This is the fixed side of a channel in which a tissue stack, 200 mm long and 100 mm high, is squeezed with 502 N (753 N if a regulator is left open) and pushed out into a bag, 400,000 times a year. Measured from the channel's entrance, the table ends at 225 mm and the pusher stops at 301 mm; beyond the table the wall must form half of a spout, over which a bag with a 400 mm mouth is pulled, the other half standing 60 mm away. Four M6 bolts go down through the wooden top at 50 and 170 mm from the entrance, 30 and 54 mm behind the working face, and two welded ribs, 60 mm deep and 80 mm high, will stand behind it at 32 and 188 mm; 60 are needed a year.

The stack needs a flat face, a firm foot and a thin blade for the bag. One 3 mm sheet of S355, laser-cut and folded twice, gives all three.

The wall is 120 mm high. Its 67 mm foot points away from the stack, so the channel's floor stays clear of it; a 21 mm lip stiffens the top. Both flanges end at 220 mm, and the flat web runs on to 302 mm, 1 mm past the pusher.

The blade's top slopes down to 91 mm so that the bag slips on. Its lower edge lies 1 mm under the table's face and keeps the bag's rim out of the stack's way. Round-ended slots, 12 mm wide below and 6 mm above, part it from the bends.

With the stack at the tip, 191 N acts 38 mm from the slots. On the 93 × 3 mm root that is 52 MPa, or 78 MPa with the regulator open.

The model, in FreeCAD:

```python
"""Near wall."""

import FreeCAD as App
import Part
from FreeCAD import Vector

PUSHER_STROKE = 300
M6_CLEAR = 6.6
PLATE_T, PLATE_BEND = 3, 6  # the blades have no rib and need 3 mm S355, which folds no tighter than this
FLANGE_L, BLADE_DROP, BLADE_UNDER, CORNER_R = 220, 29, 1, 5  # a blade's lower edge lies under the table's face, and holds the bag's rim out of the stack's way
LOWER_RELIEF_W, UPPER_RELIEF_W, BLADE_EAR_R = 12, 6, 3  # a slot parts each bend from the blade; its round end is widest where the stack bends the root most
SPOUT_OVER = 1
WALL_FOOT = 67
LIP_W = 21
WALL_START = 39
WALL_BOLTS = [(x, y) for x in (50, 170) for y in (30, 54)]
PUSHER_T = 4
PUSHER_BACK = 36
NEAR_CAP_X, NEAR_HIGH = 111, 120


def wall_start(cap_x):
    """From the middle of the table."""
    return abs(cap_x) + WALL_START


def spout_tip(cap_x):
    """From the middle of the table."""
    return abs(cap_x) + PUSHER_BACK + PUSHER_T + PUSHER_STROKE + SPOUT_OVER


def make_web(high, long, under):
    """The flat between a channel's two bends, and the tapered spout blade over which the bag is pulled; the blade reaches `under` the lower flange."""
    bend, ear, top_ear = PLATE_T + PLATE_BEND, FLANGE_L + LOWER_RELIEF_W, FLANGE_L + UPPER_RELIEF_W
    blade = [(ear, bend), (ear, -under), (long, -under), (long, high - BLADE_DROP), (top_ear, high - PLATE_T), (top_ear, high - bend)]
    flat = [(FLANGE_L, high - bend), (0, high - bend), (0, bend), (FLANGE_L, bend)]
    blade = [Vector(x, 0, z) for x, z in blade]
    flat = [Vector(x, 0, z) for x, z in flat]
    lower_end = Vector(FLANGE_L + LOWER_RELIEF_W / 2, 0, bend + LOWER_RELIEF_W / 2)
    upper_end = Vector(FLANGE_L + UPPER_RELIEF_W / 2, 0, high - bend - UPPER_RELIEF_W / 2)
    edges = Part.makePolygon(blade).Edges
    edges.append(Part.Arc(blade[-1], upper_end, flat[0]).toShape())
    edges += Part.makePolygon(flat).Edges
    edges.append(Part.Arc(flat[-1], lower_end, blade[0]).toShape())
    web = Part.Face(Part.Wire(edges)).extrude(Vector(0, PLATE_T, 0))

    web = web.makeFillet(CORNER_R, [e for e in web.Edges if abs(e.CenterOfMass.y - PLATE_T / 2) < 0.01 and e.CenterOfMass.x > ear + 1])
    ears = [Vector(ear, PLATE_T / 2, -under), Vector(top_ear, PLATE_T / 2, high - PLATE_T)]
    return web.makeFillet(BLADE_EAR_R, [e for e in web.Edges if any((e.CenterOfMass - p).Length < 0.01 for p in ears)])


high = NEAR_HIGH
long = spout_tip(NEAR_CAP_X) - wall_start(NEAR_CAP_X)

t = PLATE_T
outline = [(0, 0), (WALL_FOOT, 0), (WALL_FOOT, t), (t, t), (t, high - t), (LIP_W, high - t), (LIP_W, high), (0, high), (0, 0)]
section = Part.Face(Part.makePolygon([Vector(0, y, z) for y, z in outline]))
folded = section.extrude(Vector(FLANGE_L, 0, 0))
for y, radius in ((t, PLATE_BEND), (0, PLATE_BEND + t)):
    bends = [e for e in folded.Edges if abs(e.CenterOfMass.x - FLANGE_L / 2) < 0.01 and abs(e.CenterOfMass.y - y) < 0.01]
    folded = folded.makeFillet(radius, bends)
folded = folded.makeFillet(CORNER_R, [e for e in folded.Edges if abs(e.Length - t) < 0.01 and e.CenterOfMass.y > LIP_W - 1])
folded = folded.fuse(make_web(high, long, BLADE_UNDER)).removeSplitter()
for x, y in WALL_BOLTS:
    folded = folded.cut(Part.makeCylinder(M6_CLEAR / 2, t, Vector(x, y, 0)))

result = folded
Part.show(result)
```
